- Carries two flat proximity switches under a moving carriage plate, where they pass steel flags fixed along a beam.
- Datum: the carriage plate's underside and the upright plane of the flags' faces.
- The flags' centre line is 55 mm below the underside.
- Switches: 40 × 10 × 6 mm, stood upright, 90 mm apart along the travel. Two M3 screws each, 20 mm apart. The sensing spot is 15 mm below the switch's middle.
- Gap to the flag 2 mm, range 4 mm; it must be adjustable.
- M4 threads in the plate, 80 mm apart along the travel, 15 mm inside the flag plane, toward the beam.
- Guide blocks limit the length to 98 mm one way and 86 mm the other from the middle.
- Load: its own weight and the switches', with hard stops. Workshop air; 60 a year.

One bent angle holds both switches, so a single adjustment sets both gaps. It is 3.04 mm galvanised sheet, laser-cut and bent once, which needs no further coating and gives an M3 screw about one diameter of thread.

The leg hangs 62 mm down. The switches' middles are 40 mm below the plate, which puts their sensing spots at 55 mm, and the leg covers their whole length. Its inner face stands 8 mm outside the flags: 6 mm of switch and 2 mm of gap.

The foot is 36 mm wide and has two slots that let the hanger move 1.5 mm either way. The gap can therefore be set from 0.5 to 3.5 mm. A switch rated at 4 mm is only sure to see a steel flag up to 0.81 × 4 = 3.2 mm, so the gap is set to 2 mm and never to more than 3 mm. At 110 mm long, the angle takes switches 90 mm apart and stays at least 31 mm clear of the guide blocks.

CAD program (FreeCAD, mm):

```python
"""Switch hanger, drawn upside down: z = 0 is the carriage plate's underside, and +z points down from it.

x = 0 is the leg's outer face, the flags' faces lie at x = 11.04, and y = 0 is midway between the switches.
"""

import math

import FreeCAD as App
import Part
from FreeCAD import Vector

CLEAR = {3: 3.4, 4: 4.5, 5: 5.5, 6: 6.6, 8: 9}
GUIDE_H = 30
BEAM_L = 2940
SEAT_Z = 799
TRACK_Z = 774
TRACK_PITCH = 20
X_FLAG_L, X_FLAG_Y = 40, 187  # set along the track to suit the stroke
DECK_Z = SEAT_Z + GUIDE_H
X_RANGE = (-725, 1705)
OVERRUN = 3
SWITCH_SPOT = 15
SWITCHES_Y = (X_FLAG_Y + X_FLAG_L / 2 - X_RANGE[0] + OVERRUN, BEAM_L - X_FLAG_Y - X_FLAG_L / 2 - X_RANGE[1] - OVERRUN)
HANGER_L, HANGER_FOOT, HANGER_H, HANGER_HOLE, HANGER_SCREWS, HANGER_SHIFT = 110, 36, 62, 26, 80, 1.5  # slots set the sensing gap
PANEL_T = 3.04


def pair(apart, middle=0):
    return (middle - apart / 2, middle + apart / 2)


def angle_section(t, foot, leg):
    """A sheet bent once, inside radius t: the foot along x, the leg along z."""
    c = 2 * t  # centre of both bends, in x and z
    inner = c - t * math.sqrt(0.5)
    outer = c - 2 * t * math.sqrt(0.5)
    edges = [
        Part.LineSegment(Vector(c, 0, 0), Vector(foot, 0, 0)).toShape(),
        Part.LineSegment(Vector(foot, 0, 0), Vector(foot, 0, t)).toShape(),
        Part.LineSegment(Vector(foot, 0, t), Vector(c, 0, t)).toShape(),
        Part.Arc(Vector(c, 0, t), Vector(inner, 0, inner), Vector(t, 0, c)).toShape(),
        Part.LineSegment(Vector(t, 0, c), Vector(t, 0, leg)).toShape(),
        Part.LineSegment(Vector(t, 0, leg), Vector(0, 0, leg)).toShape(),
        Part.LineSegment(Vector(0, 0, leg), Vector(0, 0, c)).toShape(),
        Part.Arc(Vector(0, 0, c), Vector(outer, 0, outer), Vector(c, 0, 0)).toShape(),
    ]
    return Part.Face(Part.Wire(edges))


def slot(x, y, apart, d, depth):
    """A slot along x, cut up from z = 0."""
    r = d / 2
    x0, x1 = pair(apart, x)
    edges = [
        Part.LineSegment(Vector(x0, y - r, 0), Vector(x1, y - r, 0)).toShape(),
        Part.Arc(Vector(x1, y - r, 0), Vector(x1 + r, y, 0), Vector(x1, y + r, 0)).toShape(),
        Part.LineSegment(Vector(x1, y + r, 0), Vector(x0, y + r, 0)).toShape(),
        Part.Arc(Vector(x0, y + r, 0), Vector(x0 - r, y, 0), Vector(x0, y - r, 0)).toShape(),
    ]
    return Part.Face(Part.Wire(edges)).extrude(Vector(0, 0, depth))


SWITCH_Z = DECK_Z - TRACK_Z - SWITCH_SPOT

section = angle_section(PANEL_T, HANGER_FOOT, HANGER_H)
hanger = section.translated(Vector(0, -HANGER_L / 2, 0)).extrude(Vector(0, HANGER_L, 0))

corners = [
    e for e in hanger.Edges
    if abs(e.CenterOfMass.z - HANGER_H) < 0.01 and abs(abs(e.CenterOfMass.y) - HANGER_L / 2) < 0.01
]
hanger = hanger.makeFillet(3, corners)

cuts = [slot(HANGER_HOLE, y, 2 * HANGER_SHIFT, CLEAR[4], PANEL_T) for y in pair(HANGER_SCREWS)]
for y in pair(SWITCHES_Y[1] - SWITCHES_Y[0]):
    for z in pair(TRACK_PITCH, SWITCH_Z):
        cuts.append(Part.makeCylinder(3 / 2, PANEL_T, Vector(0, y, z), Vector(1, 0, 0)))

result = hanger.cut(cuts)
Part.show(result)
```
